Supply and load cables enter a 230 V transformer cabinet at the foot of its rear wall. This part carries their two M25 cable glands and comes off, so that the stiff cores can be bent in the open.

All in mm, with x from the cabinet's centre and z from its floor:
- The wall is flat, with M4 threads at x = ±53, z = 56 and 92. Their screws have toothed washers of 8 diameter, through which the plate is earthed to the wall.
- The opening to be covered is 92 wide and begins at z = 54; its corners have 5 radius. A vented lid closes it from z = 101 upward.
- Screw heads of 8 diameter stand on the wall at x = ±40, z = 41.5.
- Each gland has an M25 × 1.5 thread 9 long, a locknut 6 high and 37 across its corners, which lies inside the opening, and a body 35 across its corners.
- Indoor use; the edges are handled by installers.
- 2000 pieces a year.

A flat plate does the job, since the wall behind it is flat and the glands clamp through it. It measures 120 × 52 mm, from z = 48 to 100: that leaves 1 mm to the lid above and 2.5 mm to the screw heads below, and overlaps the opening by 6 mm at the bottom and 14 mm at each side.

The gland threads are 9 mm long and their locknuts 6 mm high, so the plate may be 3 mm thick at most. I take 1.5 mm DC01, punched.

The 25.4 mm holes sit at x = ±25, z = 74. There the locknuts' corners reach x = 43.5, inside the opening's edge at 46, and 13 mm stays free between the two nuts.

Four 4.5 mm holes take the screws. The corners have 5 mm radii. The plate is small enough to be tumbled, which takes the burr off all its edges before powder coating. The coating is masked on the outer face in a spot of 9 mm round each screw hole: the toothed washers need bare steel there to earth the plate, or a loose core could make it live.

The part in CadQuery (millimetres):

```python
"""Gland plate."""

import cadquery as cq

SHEET = 1.5  # the plate's thickness
M4_CLEAR = 4.5
WINDOW_R = 5
LID_SCREW_X = (-53, 53)
GLAND_X = (25, -25)  # input, output
GLAND_Z = 74
GLAND_HOLE = 25.4  # gland hole M25
GLAND_PLATE = (120, 52)  # it comes off, so that the cores are bent and landed in the open
GLAND_SCREWS = [(x, GLAND_Z + dz) for dz in (-18, 18) for x in LID_SCREW_X]

plate = (
    cq.Workplane("XZ")
    .center(0, GLAND_Z)
    .rect(*GLAND_PLATE)
    .extrude(-SHEET)
    .edges("|Y")
    .fillet(WINDOW_R)
)
holes = (
    cq.Workplane("XZ")
    .pushPoints([(x, GLAND_Z) for x in GLAND_X])
    .circle(GLAND_HOLE / 2)
    .pushPoints(GLAND_SCREWS)
    .circle(M4_CLEAR / 2)
    .extrude(-SHEET)
)

result = plate.cut(holes)
```
